Inside the closed belly of a small camera drone, a video encoder chip gives off 1.5 W. This part passes that heat to the air. The datum is the centre of the chip's exposed face, which looks down.

- Chip face: 12 x 12 mm, flat; the part is glued to it
- The cover's floor lies 7.5 mm below the face
- Rubber boots of two sensors, at 7.6 mm either side, come within 9.25 mm ahead of the centre
- Air enters through a row of four 1.6 mm holes in the floor, 8 mm aft of the centre, and through one 3.5 mm hole, 11.5 mm aft and 13 mm to the left; it leaves about 25 mm aft
- Surroundings up to 40 °C, with vibration from the rotors
- As light as the cooling allows, since it flies
- 40,000 a year

Bare, the chip has only 144 mm² to cool it. Fins are the simple way to multiply that in still, shallow space, and a constant section lets them be extruded and sawn to length. 6063 extrudes well and conducts well. The glue must conduct heat too: a layer of 0.1 mm at 1 W/mK adds only 1 K.

The height is 6.5 mm, which leaves 1 mm over the floor for air from the holes. The length is 18 mm: 9 ahead of the centre, just short of the boots. The width is 19 mm.

Six fins, 1 mm thick with gaps of 2.6, stand on a 1.5 mm base that spreads heat beyond the chip. They run fore and aft, toward the outlets. The exposed surface is about 1,600 mm², eleven times the chip's, for under 3 g.

If moving air takes 25 W/m²K, the rise is 1.5 / (25 × 0.0016) = 38 K over the air in the belly, which is itself warmer than the air outside. That coefficient is an assumption, so the temperature still has to be tested.

Through the brief's holes alone, though, the air would miss most of the fins: the row lies under their last 2 mm, the 3.5 mm hole, with 9.6 mm² against the row's 8.0, lies behind them, and from there the air leaves aft. Nearly still air takes about 10 W/m²K, which makes the rise 1.5 / (10 × 0.0016) = 94 K and the sink at least 134 °C in surroundings of 40 °C, more than most chips stand. Moving the row forward isn't enough. To carry off 1.5 W and warm by only 20 K, 1.5 / (1.1 × 1,005 × 20) = 0.000068 m³ of air must pass each second: 4.2 m/s through even two such rows, with no fan to drive it.

So the cover's designer is asked to replace the row with five slots, 2 mm wide at a pitch of 3.6, one under each gap between the fins, from 8 mm ahead of the centre to 8 mm aft. If half of their 160 mm² lets air in and half lets it out, 0.85 m/s is enough, which the rotors' wash and the flight should stir up. The air between the fins is then on average 10 K warmer than outside, and the sink reaches 40 + 10 + 38 = 88 °C. That speed is an assumption too, and belongs in the same test.

With the rotors stopped, the air is nearly still again. The software's designer is therefore asked to hold the encoder to half its power on the ground, which halves the 94 K to 47 K.

The part in CadQuery (millimetres):

```python
"""Heat sink, drawn upside down: the chip's face is at z = 0, and the fins, which hang down in the drone, point to +z. They run along y."""

import cadquery as cq

SINK_W, SINK_L, SINK_H, SINK_FINS = 19, 18, 6.5, 6  # the slots asked for in the cover's floor lie under the five gaps


def make_heat_sink():
    pitch = (SINK_W - 1) / (SINK_FINS - 1)
    return (
        cq.Workplane("XY")
        .box(SINK_W, SINK_L, SINK_H, centered=(True, True, False))
        .faces(">Z")
        .workplane()
        .rarray(pitch, 1, SINK_FINS - 1, 1)
        .rect(pitch - 1, SINK_L)
        .cutBlind(1.5 - SINK_H)
    )


result = make_heat_sink()
```
